- One sheet of a drone motor's stator core; 46 sheets make a stack 12 mm high. 138,000 a year.
- Inside: glued on a tube 20.95 across that has a flat 9.95 from the axis. The flat lies square to the middle of a tooth.
- Outside: 14 magnets turn round it, their faces on a 52.8 mm circle.
- It carries 12 coils, one to a tooth. Each has eight turns of 1.1 mm wire in a single layer at 1.25 pitch, over 0.2 of insulation.
- Flux: 93 µWb peak in each tooth, half of that in the yoke, alternating at up to 1.7 kHz.
- Torque on the whole stack: 0.84 N m.

At 1.7 kHz eddy loss rules, so the sheet is electrical steel NO25, 0.25 thick. The quantity pays for a progressive die, and the strip brings its own bonding varnish.

The outside is 52, for an air gap of 0.4. Forty-six sheets hold 11.5 mm of iron, so a tooth 4.8 wide runs at 93/(4.8 × 11.5) = 1.7 T. The yoke is 3.0 at its thinnest and carries half the flux at about 1.35 T. Eight turns take 7 × 1.25 + 1.1 = 9.85 along the tooth; from the slot's root at 13.3 to the neck at 24 there is room for them and the insulation.

The tips spread the magnets' flux into the tooth and leave openings of 2.9, still 2.5 when coated, through which the wire is laid. Slot corners have a 0.3 radius for the punch. The bore is 21 with a flat at 10, so the sheets slide on and all line up.

The model, in build123d:

```python
"""Lamination."""

from math import cos, radians, sin, tan
from build123d import *

TUBE_FLAT = 9.95  # clocks the laminations
TEETH = 12
CORE_D = 52
CORE_BORE = 21
CORE_FLAT = TUBE_FLAT + 0.05
SHEET_T = 0.25
TOOTH_W, TOOTH_ROOT, TOOTH_NECK, TIP_CORNER, OPENING, PUNCH_R = 4.8, 13.3, 24, 23.8, 2.9, 0.3  # the teeth's width lies under the coils
COAT_R = 0.6  # corner radius of the slots inside their insulation; the bare sheet does not use it
TOOTH_PITCH = 360 / TEETH


def turned(x, y, angle):
    """The point (x, y), turned about the shaft."""
    a = radians(angle)
    return x * cos(a) - y * sin(a), x * sin(a) + y * cos(a)


def corners(sketch, *points):
    """The corners of a sketch that lie nearest to the given points."""
    return [sketch.vertices().sort_by_distance((*p, 0))[0] for p in points]


def slot_outline(coat=0):
    """A winding slot about +x, bare or inside its coat, from its root out past the tooth tips: x, y and the corner's radius."""
    angle, flank, root = TOOTH_PITCH / 2, -TOOTH_W / 2 - coat, TOOTH_ROOT + coat
    neck = TOOTH_NECK - coat * tan(radians(45 + angle / 2))
    half = [(CORE_D / 2 + 1, OPENING / 2 - coat, 0), (TIP_CORNER - coat, OPENING / 2 - coat, PUNCH_R),
            (*turned(neck, flank, angle), PUNCH_R), (*turned(root, flank, angle), PUNCH_R)]
    return [*half, (root / cos(radians(angle)), 0, PUNCH_R), *((x, -y, r) for x, y, r in reversed(half))]


def toothed(diameter, coat=0):
    """A disc less the winding slots."""
    outline = slot_outline(coat)
    with BuildSketch() as slot:
        Polygon(*(p[:2] for p in outline), align=None)
        fillet(corners(slot, *(p[:2] for p in outline if p[2])), COAT_R if coat else PUNCH_R)
    with BuildSketch() as disc:
        Circle(diameter / 2)
        with PolarLocations(0, TEETH, TOOTH_PITCH / 2):
            add(slot.sketch, mode=Mode.SUBTRACT)
    return disc.sketch


teeth = toothed(CORE_D)
with BuildSketch() as bore:
    Circle(CORE_BORE / 2)
    split(bisect_by=Plane.YZ.offset(CORE_FLAT), keep=Keep.BOTTOM)
with BuildPart() as lamination:
    extrude(teeth - bore.sketch, amount=SHEET_T)

result = lamination.part
```
